Between a robot's deck-mounted foot plate and the bar that carries its monitor hinges, a short column is needed, 200 a year. The foot plate has two countersunk M4 holes, 16 mm apart on the column's centre line; the bar above is 12 mm deep and has three 3.4 mm holes in line at 11 mm pitch, and its underside must be 40 mm above the foot plate. Someone touching the screen pushes it front to back with up to 20 N, 180 mm above the column's foot.

The screws at both ends lie in a row, so the column can be a plain flat bar. I saw 40 mm from 30 x 12 mm 6061 stock, drill and tap the ends, and anodise it.

The push gives 20 x 0.18 = 3.6 N m at the foot. The bar itself sees 3,600 / (30 x 12² / 6) = 5 MPa, so its strength is not in question. The joints set the thickness. The column tips over an edge 6 mm from the screw line, so the two foot screws share 3.6 / 0.006 = 600 N, or 300 N each, which M4 takes easily. A 6 mm bar would double that and leave only 1 mm of metal beside each thread.

At the top the lever is 140 mm, and three M3 screws share about 470 N. The threads are 9 mm deep at the foot and 8 mm at the top, more than twice the screw diameter in both cases. The 12 mm thickness also matches the bar above.

The part in CadQuery (millimetres):

```python
"""Stand upright."""

import cadquery as cq

PITCH = {3: 0.5, 4: 0.7, 5: 0.8, 8: 1.25, 10: 1.5, 12: 1.75}

UPRIGHT = (30, 12, 40)
UPRIGHT_SCREWS_X = 8
BAR_SCREWS = [(x, 0) for x in (-11, 0, 11)]


def tap(body, face, points, size, depth):
    """Blind tapped holes, drilled three pitches deeper than the thread."""
    return (
        body.faces(face)
        .workplane(origin=(0, 0, 0))
        .pushPoints(points)
        .cboreHole(size - PITCH[size], size, depth, depth + 3 * PITCH[size])
    )


SIDE_THREAD = 9
UPRIGHT_FOOT_TAPS = [(UPRIGHT_SCREWS_X, 0), (-UPRIGHT_SCREWS_X, 0)]
HINGE_THREAD = 8

post = cq.Workplane("XY").box(*UPRIGHT, centered=(True, True, False))
post = tap(post, "<Z", UPRIGHT_FOOT_TAPS, 4, SIDE_THREAD)
post = tap(post, ">Z", BAR_SCREWS, 3, HINGE_THREAD)

result = post
```
